- Middle reduction in a small three-stage gearbox, used for two drive wheels and a side brush in each robot: 900,000 a year.
- Turns on a fixed 2 mm steel pin between two boss faces, at z 0 and z 10.8.
- Driven by a PA6 pinion: module 0.6, 12 teeth, shift +0.3, 17.4 mm away, teeth from z 4.1 to 10.7. That pinion's own wheel, radius 10.8, fills z 0.6 to 4.1.
- Drives a PA6 gear of module 0.8, shift -0.3, teeth from z 0.4 to 6.2. It has 48 teeth at 24 mm, or 33 teeth at 18 mm.
- Ratio from the driving pinion: 46 to 12. Ratio to the 48-tooth gear: 4 to 1.
- Pressure angle 20 degrees; greased.
- Peak torque 0.15 N m, up to 500 rpm.
- Free radius round the pin: 14.5 mm.

Both mates are PA6, so this gear is acetal, which runs well against it. Wheel and pinion are moulded in one piece, so no joint has to carry torque.

The ratios fix 46 teeth of module 0.6 and 12 of module 0.8. The large wheel takes a shift of -0.3 and the small pinion +0.3, which thickens the pinion's roots and keeps the given centre distances. At peak the pinion's teeth carry 150 / 4.8 = 31 N. With a form factor of about 0.3 the root stress is 31 / (0.8 × 5.8 × 0.3) = 22 MPa, which acetal stands for short peaks.

The pinion is 6.6 mm wide and the wheel 3.5 mm, which leaves 0.5 mm between the wheel and the output gear. The whole gear is 10.6 mm long and has 0.2 mm of end play. Its 2.15 mm bore runs freely on the pin. A recess in the wheel's face leaves a 5.2 mm hub to take the thrust.

The part in build123d (millimetres):

```python
"""Second gear, drawn upside down: z 0 here is the brief's z 10.7, and z here runs toward the brief's z 0."""

import math
from build123d import *

SIDES = (1, -1)  # the two flanks of a tooth
DRAFT = 0.6
PRESSURE_ANGLE, BACKLASH = 20, 0.16
SECOND_BIG = (0.6, 46, -0.3)
SECOND_SMALL = (0.8, 12, 0.3)
GEAR_Z = 3.7
GEAR_TOP = 14.3
STEEL = []  # each hollow of a moulding, with the way in which the mould's steel draws out of it


def polar(r, angle, centre=(0, 0)):
    return centre[0] + r * math.cos(math.radians(angle)), centre[1] + r * math.sin(math.radians(angle))


def disc(at, d):
    return Face(Wire.make_circle(d / 2, Plane((at[0], at[1], 0))))


def polygon(points):
    """A face through (x, y) or (x, y, corner radius)."""
    area = sum(a[0] * b[1] - a[1] * b[0] for a, b in zip(points, [*points[1:], points[0]]))
    face = Face(Wire.make_polygon([p[:2] for p in (points if area > 0 else points[::-1])]))
    for x, y, r in (p for p in points if len(p) > 2 and p[2]):
        face = face.fillet_2d(r, [face.vertices().sort_by_distance((x, y, 0))[0]])
    return face


def prisms(outline, start, end, draft=DRAFT, on=Plane.XY, r=0):
    """Solids that have the outline at start and narrow toward end by the draft; r rounds their edges at end."""
    way, solids = on.z_dir * (end - start), []
    for face in [f for o in (outline if isinstance(outline, list) else [outline]) for f in o.faces()]:
        solid = Solid.extrude(on.offset(start) * face, way)
        walls = [f for f in solid.faces() if abs(f.normal_at().dot(on.z_dir)) < 0.5]
        solid = solid.draft(walls, Plane(on.offset(start).origin, z_dir=way), draft) if draft else solid
        solids.append(solid.fillet(r, solid.faces().sort_by(Axis(on.origin, way))[-1].edges()) if r else solid)
    return solids


def turned(profile, at=(0, 0)):
    """A solid of revolution about z from (r, z) or (r, z, corner radius); its seam lies on +y."""
    return Pos(at[0], at[1]) * Solid.revolve(Plane.YZ * polygon(profile), 360, Axis.Z)


def grow(outline, start, end, draft=DRAFT, on=Plane.XY, r=0):
    """Extrudes a wall, rib or boss, narrowing from start to end."""
    add(prisms(outline, start, end, draft, on, r))


def hollow(solids, draws):
    """Takes solids out of the part; draws is the way in which the steel leaves them."""
    add(solids, mode=Mode.SUBTRACT)
    STEEL.append((Vector(draws).normalized(), solids))


def sink(outline, start, end, draft=DRAFT, on=Plane.XY, r=0):
    """Extrudes a pocket or hole, entering at start and narrowing to end."""
    hollow(prisms(outline, start, end, draft, on, r), on.z_dir * (start - end))


def bore(places, d, start, end, lead=0.3):
    """Straight holes along z with a lead-in at their mouth."""
    round_holes(places, start, end, [(d / 2 + lead, 0), (d / 2, lead), (d / 2, abs(end - start))])


def round_holes(places, start, end, wall):
    """wall: (radius, depth) from the mouth down."""
    profile = [(0, start), *[(r, start + math.copysign(depth, end - start)) for r, depth in wall], (0, end)]
    hollow([turned(profile, at) for at in places], (0, 0, start - end))


def tip_r(gear):
    module, count, shift = gear
    return module * (count / 2 + 0.95 + shift)


def root_r(gear):
    module, count, shift = gear
    return module * (count / 2 - 1.25 + shift)


def teeth(gear):
    """An involute outline with a tooth on +x."""
    module, count, shift = gear
    pressure = math.radians(PRESSURE_ANGLE)
    base, root, tip = module * count / 2 * math.cos(pressure), root_r(gear), tip_r(gear)
    involute = lambda a: math.tan(a) - a
    half = lambda r: math.degrees((math.pi / 2 + 2 * shift * math.tan(pressure) - BACKLASH / 2) / count + involute(pressure) - involute(math.acos(min(1, base / r))))
    low = base if base > root + 0.1 else root
    edges = []
    for k in range(count):
        middle = 360 * k / count
        for s in SIDES:
            edges.append(Edge.make_three_point_arc(*[polar(r, middle + s * half(r)) for r in (low, (low + tip) / 2, tip)]))
            if low > root:
                edges.append(Edge.make_line(polar(root, middle + s * half(low)), polar(low, middle + s * half(low))))
        edges.append(Edge.make_line(polar(tip, middle - half(tip)), polar(tip, middle + half(tip))))
        edges.append(Edge.make_line(polar(root, middle + half(low)), polar(root, middle + 360 / count - half(low))))
    face = Face(Wire(edges))
    return face if face.normal_at().Z > 0 else -face


big = SECOND_BIG
small = SECOND_SMALL
height = GEAR_TOP - GEAR_Z
foot = 0

with BuildPart() as part:
    grow(teeth(big), 0.5, 4, 0)
    grow(teeth(small), 4, height, 0)
    sink(disc((0, 0), 2 * root_r(big) - 3), 0.5, 2.2, 3)
    grow(disc((0, 0), 5.2), 2.2, foot, 1)
    bore([(0, 0)], 2.15, foot, height, 0.2)

result = part.part
```
